Design the cover for the outer side of a spray cannon's arm, where it keeps rain, mist and hose water off a gear motor while the arm brushes through foliage. The arm's open rim is a teardrop: an arc of 61 mm radius, with straight flanks down to a foot 82 mm wide, its corners rounded to a 9 mm radius, whose edge lies 108 mm under the arc's centre; the rim's wall is 3.5 mm thick and carries a gasket that is 1.6 mm thick when squeezed. Pilot holes for 2.9 mm tapping screws lie at (±55.8, -11.9), (±35.1, 44.9) and (±33, -99) from that centre, the motor stands 5.5 mm out of the rim's plane, and the cover may reach 15 mm beyond it. With two arms per robot, 80 are used a year.

Eighty teardrop shells a year don't justify a mould, so the cap is printed in PA12 powder, which needs no supports inside.

It is 12 mm deep and ends 13.6 mm from the arm's rim, gasket included. The roof is 3 mm thick, so its inside lies 10.6 mm from the rim and clears the motor by 5 mm. The first 4 mm of the side stand straight over the gasket with the same 3.5 mm wall as the arm. From there a bevel runs 10 mm inward, so that leaves slide off.

Six solid pillars take the screws: 10 mm across round the drum and 17 mm at the foot. They carry the clamping force straight to the gasket and close the screw holes off from the room inside. The heads sit in 6.2 mm counterbores, on 3 mm of nylon, below the bevel's surface.

CAD program (CadQuery, mm):

```python
"""Arm cap. The bevelled lid of drum and leg; x = 0 is its rim, x points away from the arm, and the arc's centre is at y = 0, z = 230."""

import math
import cadquery as cq

ARM_D = 122
ARM_WALL = 3.5
TILT_Z = 230
CAP_L = 12
CAP_BEVEL = 10
LEG_W = 80
LEG_R = 9
KNEE_Z = 122
CAP_SCREW_R, CAP_SCREW_ANGLES, CAP_FOOT_SCREWS = 57, (-12, 52, 128, 192), [(-33, KNEE_Z + 9), (33, KNEE_Z + 9)]
TAPPING_CLEAR = 3.2
TAPPING_HEAD = 6.2
SIDE = "YZ"  # sketch in y and z, extrude to the right


def polar(r, angle):
    return r * math.cos(math.radians(angle)), r * math.sin(math.radians(angle))


def discs(spots, d, start=0, end=CAP_L):
    return cq.Workplane(SIDE, origin=(start, 0, 0)).pushPoints(spots).circle(d / 2).extrude(end - start)


def teardrop(inset, x):
    """The outline of the arm's drum and upper leg, seen from the side."""
    r, foot_y, foot_z = ARM_D / 2 - inset, LEG_W / 2 + 1 - inset, KNEE_Z + inset - TILT_Z
    touch = polar(r, math.degrees(math.atan2(foot_z, foot_y) + math.acos(r / math.hypot(foot_y, foot_z))))
    outline = (
        cq.Workplane(SIDE, origin=(x, 0, 0))
        .moveTo(-touch[0], TILT_Z + touch[1])
        .lineTo(-foot_y, KNEE_Z + inset)
        .lineTo(foot_y, KNEE_Z + inset)
        .lineTo(touch[0], TILT_Z + touch[1])
        .threePointArc((0, TILT_Z + r), (-touch[0], TILT_Z + touch[1]))
        .close()
        .val()
    )
    corners = sorted(outline.Vertices(), key=lambda v: v.Z)[:2]
    return outline.fillet2D(max(LEG_R - inset, 3), corners)


def loft(outlines):
    return cq.Workplane(obj=cq.Solid.makeLoft(outlines, True))


CAP_DRUM_SCREWS = [(y, TILT_Z + z) for y, z in (polar(CAP_SCREW_R, a) for a in CAP_SCREW_ANGLES)]
CAP_SCREWS = CAP_DRUM_SCREWS + CAP_FOOT_SCREWS

room = (
    loft([teardrop(ARM_WALL, 0), teardrop(ARM_WALL, 3), teardrop(CAP_BEVEL + 1, CAP_L - 3)])
    .cut(discs(CAP_DRUM_SCREWS, 10))
    .cut(discs(CAP_FOOT_SCREWS, 17))
)
cap = (
    loft([teardrop(0, 0), teardrop(0, 4), teardrop(CAP_BEVEL, CAP_L)])
    .cut(room)
    .cut(discs(CAP_SCREWS, TAPPING_HEAD, 3))
    .cut(discs(CAP_SCREWS, TAPPING_CLEAR))
)

result = cap
```
